- One of the two discs on a wheelchair's rear hub that the spokes hook into.
- Datum: the hub axis. The disc sits on a knurled steel seat, 32 mm in diameter and 3 mm wide, against a 34 mm shoulder on the side toward the hub's middle.
- It takes 14 evenly spaced spokes of 2 mm wire, with 3.8 mm heads that lie inside and outside in turn. Each spoke leaves nearly at a tangent.
- Allow 600 N of pull in each spoke. The wheel carries 670 N between its two discs.
- Outside diameter: 60 mm at most.
- Wet pavements and disinfectant.
- Needed: 40,000 a year.

This is a flat ring with holes, so I stamp it from 2.5 mm S235 and chrome it. The thickness fits the 3 mm seat.

The bore is 31.92 mm, a press fit on the 32 mm knurled seat. The knurl keeps the disc from turning, and the shoulder sets its place.

The 14 holes are 2.6 mm in diameter, so a 2 mm spoke can be threaded round its elbow while the 3.8 mm head can't pull through. They lie on a 43 mm circle. With an outside diameter of 52 mm, that leaves 3.2 mm of metal outside each hole and 4.2 mm inside it.

A 600 N spoke bears on its hole with 600 / (2 x 2.5) = 120 MPa. Tearing out through the rim would take shear over two 3.2 x 2.5 faces, which see only 38 MPa. Both are well below the steel's 235 MPa yield.

CAD program (FreeCAD, mm):

```python
"""Hub flange."""

import math

import FreeCAD as App
import Part
from FreeCAD import Vector

HUB_D = 32
FLANGE_T = 2.5
FLANGE_D = 52
SPOKES = 28
SPOKE_R = 21.5

X_AXIS = Vector(1, 0, 0)

# A flat stamping about the YZ plane.
base = Vector(-FLANGE_T / 2, 0, 0)
flange = Part.makeCylinder(FLANGE_D / 2, FLANGE_T, base, X_AXIS)
holes = [
    Part.makeCylinder(HUB_D / 2 - 0.04, FLANGE_T, base, X_AXIS)  # pressed on a knurl
]
for i in range(SPOKES // 2):
    a = math.radians(90 + i * 360 / (SPOKES // 2))
    center = base + Vector(0, SPOKE_R * math.cos(a), SPOKE_R * math.sin(a))
    holes.append(Part.makeCylinder(1.3, FLANGE_T, center, X_AXIS))

result = flange.cut(holes)
Part.show(result)
```
